- A pair, front and rear, clamps the top yoke of a transformer core, holds the two coils down and takes the crane's slings. 4,000 a year.
- Datum: x from the core's middle, z from the top of the coils' support blocks, y outward from the yoke's insulating liner.
- Yoke: x ±143, up to z 68. M10 clamping bolts pass outside it at x ±158, z 38.
- M10 tie rods come up from below at x ±233, y 25.
- Terminal brackets are held by M8 bolts at x ±240, z 38.
- Blocks press upward at x ±17, ±103 and ±189; in a short circuit, 4.5 kN in all on one clamp.
- Slings: 770 N upward near each end, by a 1 t hook or a 3/4 in shackle put through from front or rear.
- Live leads pass at y 64 and need 12 mm of air.

Holding down the coils is a bending job between two tie rods 466 mm apart, so the clamp is a channel: 510 mm long, 76 high, with 44 mm flanges turned away from the core. That leaves 20 mm to the live leads. The lower flange rests on the blocks and takes the rods.

For the slings, the web runs up into two ears at x ±190, each 56 mm wide with a 32 mm hole. Beside the hole 24 x 3.42 mm remains, so 770 N gives 9 MPa. The top flange would cross the mouth of the hole, so it stops at x ±140, 22 mm before each ear, which leaves room for the hook.

Lengthwise, the cut-away section is the weakest: with the fault load shared evenly by the blocks, 173 N m over 3.6 cm³ gives 48 MPa. The lower flange is stressed more beside each tie rod, which pulls with 2,250 N about 23 mm from the web; that must be tested.

Ears and channel come from one 3.42 mm S235 blank, laser-cut, folded and powder-coated, with no welds in the lifting path. Both clamps carry the bracket holes, so front and rear are the same piece.

The part in CadQuery (millimetres):

```python
"""Upper core clamp. Its top flange stops short, and the web runs up into two lifting ears.

Here z = 0 is the middle of the 76 mm channel, which is z 38 in the brief; x and y are the brief's.
"""

import cadquery as cq

PLATE, PLATE_R = 3.42, 3.5  # thickness of the steel and its inside bend radius
M8 = 8
M10 = 10
CLEAR = {M8: 9, M10: 11}
ROUNDING = 3  # corners of the cut-away and of the ears' roots
CHANNEL_X, CHANNEL_FLANGE, GAUGE = 208, 44, 25  # x of the tie rods less GAUGE; width of the flanges; tie rods from the back of the web
BOLT_X = CHANNEL_X + GAUGE
CLAMP_L, CLAMP_H, CLAMP_BOLT_X = 510, 76, 158
LIFT_X, LIFT_Z, LIFT_D, EAR_W = 190, 50, 32, 56  # upright ears on the upper clamps, for a 1 t hook or a shackle to 3/4 in
EAR_ROOT, EAR_ROOM = 27, 22  # the top flange is cut away down to this height, from this far before an ear
BRACKET_BOLT_X = 240


def channel(length, height, flange, thickness=PLATE, radius=PLATE_R):
    """Channel along X with the back of its web on the XZ plane."""
    outside = (
        cq.Workplane("XY")
        .box(length, flange, height, centered=(True, False, True))
        .edges("|X and <Y")
        .fillet(radius + thickness)
    )
    inside = (
        cq.Workplane("XY", origin=(0, thickness, 0))
        .box(length, flange, height - 2 * thickness, centered=(True, False, True))
        .edges("|X and <Y")
        .fillet(radius)
    )
    return outside.cut(inside)


def clamp_channel():
    clamp = channel(CLAMP_L, CLAMP_H, CHANNEL_FLANGE)
    for x, d in ((CLAMP_BOLT_X, CLEAR[M10]), (BRACKET_BOLT_X, CLEAR[M8])):
        clamp = clamp.cut(cq.Workplane("XZ").pushPoints([(-x, 0), (x, 0)]).circle(d / 2).extrude(-PLATE))
    # for the tie rods; only the lower flange keeps these holes, since the notch takes away the top one here
    bolts = (
        cq.Workplane("XY")
        .pushPoints([(-BOLT_X, GAUGE), (BOLT_X, GAUGE)])
        .circle(CLEAR[M10] / 2)
        .extrude(CLAMP_H / 2, both=True)
    )
    return clamp.cut(bolts)


notch = (
    cq.Workplane("XY", origin=(LIFT_X - EAR_W / 2 - EAR_ROOM, 0, EAR_ROOT))
    .box(CLAMP_L / 2, CHANNEL_FLANGE, CLAMP_H, centered=False)
    .edges("|Y")
    .fillet(ROUNDING)
)

lift_points = [(-LIFT_X, LIFT_Z), (LIFT_X, LIFT_Z)]
ear_middle = (EAR_ROOT + LIFT_Z) / 2
ears = (
    cq.Workplane("XZ")
    .pushPoints([(-LIFT_X, ear_middle), (LIFT_X, ear_middle)])
    .rect(EAR_W, LIFT_Z - EAR_ROOT)
    .extrude(-PLATE)
    .union(cq.Workplane("XZ").pushPoints(lift_points).circle(EAR_W / 2).extrude(-PLATE))
    .cut(cq.Workplane("XZ").pushPoints(lift_points).circle(LIFT_D / 2).extrude(-PLATE))
)


def at_root(edge):
    """Whether the edge lies where a side of an ear meets the web."""
    centre = edge.Center()
    from_ear = abs(abs(centre.x) - LIFT_X)
    return abs(from_ear - EAR_W / 2) < 0.01 and abs(centre.z - EAR_ROOT) < 0.01


result = (
    clamp_channel()
    .cut(notch)
    .cut(notch.mirror("YZ"))
    .union(ears)
    .edges("|Y")
    .filter(at_root)
    .fillet(ROUNDING)
)
```
